The rear arm of a delivery robot is a shallow box with a toothed belt inside. It needs a lid that keeps out water and grit and comes off for belt changes.

1. Datum: the front axle's centre, on the arm's open face.
2. The arm has two ends of 40 mm radius, 240 mm apart, joined by a waist 58 mm wide with 40 mm blends.
3. M4 threads at (34, 0), (−8.8, ±32.8), (−120, 0), (−231.2, ±32.8) and (−274, 0).
4. A 0.5 mm rubber gasket lies between.
5. A 17 mm shaft passes out at each axle. The rear one can be set 1 mm either way along the arm.
6. A 23 mm rubber V-ring turns with each shaft, and its lip runs on the lid's outer face.
7. Load: splashes, stones and gasket pressure only. 40 a year.

A flat plate is enough, since the gasket and V-rings do the sealing. I cut it by laser from 5052 sheet to the arm's own outline, with no tool to pay for, and anodise it against the wet.

The shaft holes decide the detail. At 19.5 mm they leave 1.25 mm round a 17 mm shaft, so with the plate centred the rear shaft still clears by 0.25 mm at either end of its adjustment. But the screw holes let the plate slide by the same 0.25 mm, and the shaft could then rub. So the belt is tensioned first, and the plate is slid until a 0.2 mm feeler passes all round the rear shaft. Only then are the screws tightened and the V-rings pushed on, and the same goes for each later adjustment. With the shaft 1 mm off centre, the outer edge of the V-ring's lip comes within 10.5 mm of the hole's centre. The hole's radius is 9.75 mm, so that edge stays on the face.

Between the two ends only the middle screw holds the plate down, and the long edges have none. I therefore take 3 mm sheet, but its stiffness alone does not press the gasket there. To squeeze the rubber by a fifth, 0.1 mm, takes about 1 MPa, which is 6 N per mm of length on the arm's two 3 mm walls together. Over the 111 mm from the end screws to the middle one, that load would bow the plate by about 0.26 mm, so midway the gasket is hardly pressed. Along the long edges both faces of the gasket must therefore get a thin coat of non-setting jointing compound, which keeps splashes out and still lets the lid come off. Seven 4.5 mm holes take the M4 screws.

The part in build123d (millimetres):

```python
"""Arm cover. Its inner face is at Z = 0; the arm's open face lies below that by the gasket's thickness."""

import math
from build123d import *

ARM_L = 240
CLEAR = {3: 3.4, 4: 4.5, 5: 5.5, 6: 6.6}
ARM_R = 40
ARM_WAIST = 58
ARM_BLEND = 40
COVER_SCREWS = [(x + way * 34 * math.cos(math.radians(a)), 34 * math.sin(math.radians(a))) for x, way in ((0, 1), (-ARM_L, -1)) for a in (-105, 0, 105)] + [(-ARM_L / 2, 0)]
COVER_T = 3
COVER_HOLE = 19.5


def circles(points, d):
    with BuildSketch() as sketch:
        with Locations(*points):
            Circle(d / 2)
    return sketch.sketch


def dog_bone(radius, waist, blend):
    with BuildSketch() as sketch:
        Circle(radius)
        with Locations((-ARM_L, 0)):
            Circle(radius)
        Rectangle(ARM_L, waist, align=(Align.MAX, Align.CENTER))
        fillet([v for v in sketch.vertices() if abs(abs(v.Y) - waist / 2) < 0.01], blend)
    return sketch.sketch


def arm_outline():
    return dog_bone(ARM_R, ARM_WAIST, ARM_BLEND)


with BuildPart() as part:
    extrude(arm_outline() - circles(COVER_SCREWS, CLEAR[4]) - circles([(0, 0), (-ARM_L, 0)], COVER_HOLE), amount=COVER_T)

result = part.part
```
